A welding torch's neck is changed by hand, in gloves, with one union nut. Positions are in mm along the torch from the body's front face, forward positive.

- Body: male thread M27 x 1.5 from −10 to 0. Behind it an insulating sleeve, 32 across, ends at −17, and the torch's clamp begins at −26.
- Neck: flange 25 across from 0 to 6, then a 20 mm barrel. From 16 on it is 28 across, and from 22 on that is a dead metal ferrule.
- Body, flange and barrel are live at 400 A. No finger may reach them.
- The nut presses the flange against the body, for current and for seals at 3.5 bar, and stays on the neck when undone.
- Hand torque about 5 N m.
- A bracket's edge stands 31.6 from the axis.
- 200 a year.

The nut touches live metal inside and a hand outside, so the whole nut is insulating: phenolic laminate, turned from rod, which also takes a thread.

A 5 mm lip with a 20.4 mm bore pulls on the neck's flange. Five newton metres on M27 give roughly 5/(0.2 x 0.027) = 930 N, or 5.7 N/mm² on the lip, which is mild for this material. The lip is trapped between the flange and the 28 mm part of the neck, so the nut cannot get lost.

Both ends reach past the live parts. The rear skirt, 33 mm inside, laps the sleeve by 8 mm and stops 1 mm short of the clamp. The front hood, 29 mm inside, laps the dead ferrule by 3 mm.

Outside it is 58 mm across, 2.6 mm clear of the bracket, with ten milled flutes 1.5 mm deep for a gloved hand.

The part in CadQuery (millimetres):

```python
"""Torch nut. A union nut that stays on the neck. Its lip draws the neck's flange against the body, and its skirts cover all that is live. z runs forward, and the body's front face is at z = 47."""

from math import hypot
import cadquery as cq

CLAMP_BORE = 32
BODY_D = 27
BODY_THREAD = 37
PLUG_D = 20
PLUG_FLANGE = 53
NUT_LIP = 58
NUT_D = 58
NUT_START = 22
NUT_END = 72
FERRULE_D = 28


def half_section(*corners):
    """The closed profile of a turned piece, through (diameter, z) corners."""
    return cq.Workplane("XZ").polyline([(d / 2, z) for d, z in corners]).close()


step, skirt, hood, lip, core = NUT_END - 14, CLAMP_BORE + 1, FERRULE_D + 1, PLUG_D + 0.4, BODY_D - 1.5
slant = hypot((42 - 38) / 2, NUT_END - step)  # length of the hood's sloping side

nut = half_section(
    (skirt, NUT_START),
    (NUT_D - 2 * 2, NUT_START), (NUT_D, NUT_START + 2),
    (NUT_D, step - 2.5), (NUT_D - 2 * 2.5, step),
    (42, step),
    (38 + (42 - 38) / slant, NUT_END - (NUT_END - step) / slant), (38 - 2 * 1, NUT_END),
    (hood, NUT_END), (hood, NUT_LIP),
    (lip, NUT_LIP), (lip, PLUG_FLANGE),
    (core, PLUG_FLANGE), (core, PLUG_FLANGE - 2.5),
    (BODY_D, PLUG_FLANGE - 2.5), (BODY_D, BODY_THREAD - 1),
    (skirt, BODY_THREAD - 1),
).revolve(360, (0, 0, 0), (0, 1, 0))

nut_flutes = cq.Workplane("XY").polarArray((NUT_D + 5) / 2, 0, 360, 10).circle(4).extrude(NUT_END)

result = nut.cut(nut_flutes)
```
